Please design the part that holds the lower knee motor's gear on the left leg of an exoskeleton. A link keeps it from turning with the motor's reaction of 100 Nm. Two a year.

Measure from the gear's axis, X backward, Y up, angles from X toward Y, Z outward from the gear's output face. The gear's foot lies at Z = 2, with a 90 mm spigot 1.8 mm long and twelve M4 screws on 102 mm from 0°, which reach 7 mm past the foot. The gear's output, 84 mm across, turns inside this part and runs on through it.

The link's pin stands at radius 58.5, 225°, on the other side. It has an 18 mm foot and an M6 screw, and takes 3.5 kN; the link starts at Z = -9. A toothed sensor sector lies against that side too, centred on 345°, with three M3 screws at radius 49 and 60° apart.

A second 110 mm drum turns in the same plane, 112 mm away. At one end of travel its axis is 67 mm from the link's pin.

A disc with one ear is enough: the gear needs a full ring of support, the link a single pin. I mill it from 7075 plate, 10 mm thick, which ends 1 mm short of the link.

The bore is 90 mm right through, so one cut makes the gear's pilot and leaves 3 mm round the output. Its M4 threads lie at 0°, 30° and so on. The sector's three M3 threads fall at 285°, 345° and 45°, each midway between two of them, so both patterns fit in the same narrow ring.

The pin's foot is let in by 3 mm. That seat carries the link's side load, and 7 mm of M6 thread remains behind it.

The ear has 11 mm radius. At the end of travel that leaves 67 - 55 - 11, about 1 mm, to the other drum. A straight flank from ear to rim would foul it, so that side is hollowed to a 15 mm radius.

The model, in build123d:

```python
"""Crank plate left. Carries the lower knee motor's gear; the link keeps it from turning with the motor's reaction."""

from math import asin, atan2, copysign, cos, degrees, hypot, radians, sin
from build123d import *

KNEE_FLEXION = 105
LEAD = 0.5
GEAR_D = 110
GEAR_FOOT = 2
GEAR_SPIGOT_D = 90
GEAR_SCREWS = 12
GEAR_CIRCLE = 102
DRIVE_PLATE = (-8, GEAR_FOOT)  # the plate's two faces
LEVER_RANGE = (-16, KNEE_FLEXION + 1)  # the plate's travel against the gear's output, in degrees from a straight knee
LINK_RADIUS = 58.5
LINK_ANGLE = 180 + sum(LEVER_RANGE) / 2
PIN_FOOT_D = 18
PIN_SINK = 3
SECTOR_SCREW_R = 49
SECTOR_SCREW_ANGLES = (-60, 0, 60)
LEVER_SECTOR = 345


def polar(radius, angle, *more, about=(0, 0)):
    return (about[0] + radius * cos(radians(angle)), about[1] + radius * sin(radians(angle)), *more)


def ring(diameter, count, first=0.0, about=(0, 0)):
    return [polar(diameter / 2, first + 360 * k / count, about=about) for k in range(count)]


def heading(a, b):
    """The direction of the tangent from one circle (x, y, r) to the next."""
    return degrees(atan2(b[1] - a[1], b[0] - a[0]) - asin((b[2] - a[2]) / hypot(b[0] - a[0], b[1] - a[1])))


def winding(circles, first, last, z=0.0):
    """Arcs and straights anticlockwise round circles (x, y, r), from one heading to another; a negative r is passed clockwise."""
    rim = lambda c, way: polar(c[2], way - 90, z, about=c)
    ways, edges = [first, *map(heading, circles, circles[1:]), last], []
    for here, after, come, go in zip(circles, [*circles[1:], None], ways, ways[1:]):
        sweep = (go - come) % 360 if here[2] > 0 else -((come - go) % 360)
        edges.append(Edge.make_three_point_arc(rim(here, come), rim(here, come + sweep / 2), rim(here, go)))
        edges += [Edge.make_line(rim(here, go), rim(after, go))] if after else []
    return edges


def belt(circles, z=0.0):
    """The face inside a belt laid anticlockwise round circles (x, y, r); a negative r is a hollow."""
    closing = heading(circles[-1], circles[0])
    edges = winding(circles, closing, closing, z)
    return Face(Wire([*edges, Edge.make_line(edges[-1] @ 1, edges[0] @ 0)]))


def half(*points):
    """Half a section for revolving about Z, from (r, z) or (r, z, chamfer)."""
    spots, out = [Vector(p[0], 0, p[1]) for p in points], []
    for k, (p, v) in enumerate(zip(points, spots)):
        out += [v + (spots[n % len(spots)] - v).normalized() * p[2] for n in (k - 1, k + 1)] if len(p) > 2 else [v]
    return Face(Wire.make_polygon(out))


def discs(points, diameter, z):
    return [Face(Wire.make_circle(diameter / 2, Plane((*p[:2], z)))) for p in points]


def holes(points, diameter, z0=-100, z1=100):
    extrude(discs(points, diameter, z0), amount=z1 - z0, dir=(0, 0, 1), mode=Mode.SUBTRACT)


def sink(places, *section):
    """Cuts a round hollow of that half section at each place."""
    tool = Solid.revolve(half(*section), 360, Axis.Z)
    add([tool.moved(p if isinstance(p, Location) else Pos(*p[:2])) for p in places], mode=Mode.SUBTRACT)


def seat(points, diameter, mouth, floor):
    """A bore with a lead-in at its mouth."""
    r = diameter / 2
    sink(points, (0, mouth), (r + LEAD, mouth), (r, mouth + copysign(LEAD, floor - mouth)), (r, floor), (0, floor))


def raise_(face, height, mode=Mode.ADD):
    extrude(face, amount=height, dir=(0, 0, 1), mode=mode)


ORIGIN = [(0, 0)]
LINK_PIN = polar(LINK_RADIUS, LINK_ANGLE)
EYE_RELIEFS = [polar(GEAR_D / 2 + 15.2, LINK_ANGLE + a, -15) for a in (-22, 22)]  # room for the other drum beside the ear; this plate needs only the first


def sector_holes(middle):
    return [polar(SECTOR_SCREW_R, middle + a) for a in SECTOR_SCREW_ANGLES]


def gear_mount():
    """Pilot bore and bolt circle of the gear's outer ring."""
    seat(ORIGIN, GEAR_SPIGOT_D, DRIVE_PLATE[1], DRIVE_PLATE[0])
    holes(ring(GEAR_CIRCLE, GEAR_SCREWS), 4)


def pin_mount(points):
    """A seat for the foot of the link's pin, and the thread of its screw."""
    seat(points, PIN_FOOT_D, DRIVE_PLATE[0], DRIVE_PLATE[0] + PIN_SINK)
    holes(points, 6)


with BuildPart() as piece:
    raise_(belt([(0, 0, GEAR_D / 2), EYE_RELIEFS[0], (*LINK_PIN, 11)], DRIVE_PLATE[0]), DRIVE_PLATE[1] - DRIVE_PLATE[0])
    gear_mount()
    pin_mount([LINK_PIN])
    holes(sector_holes(LEVER_SECTOR), 3)

result = piece.part
```
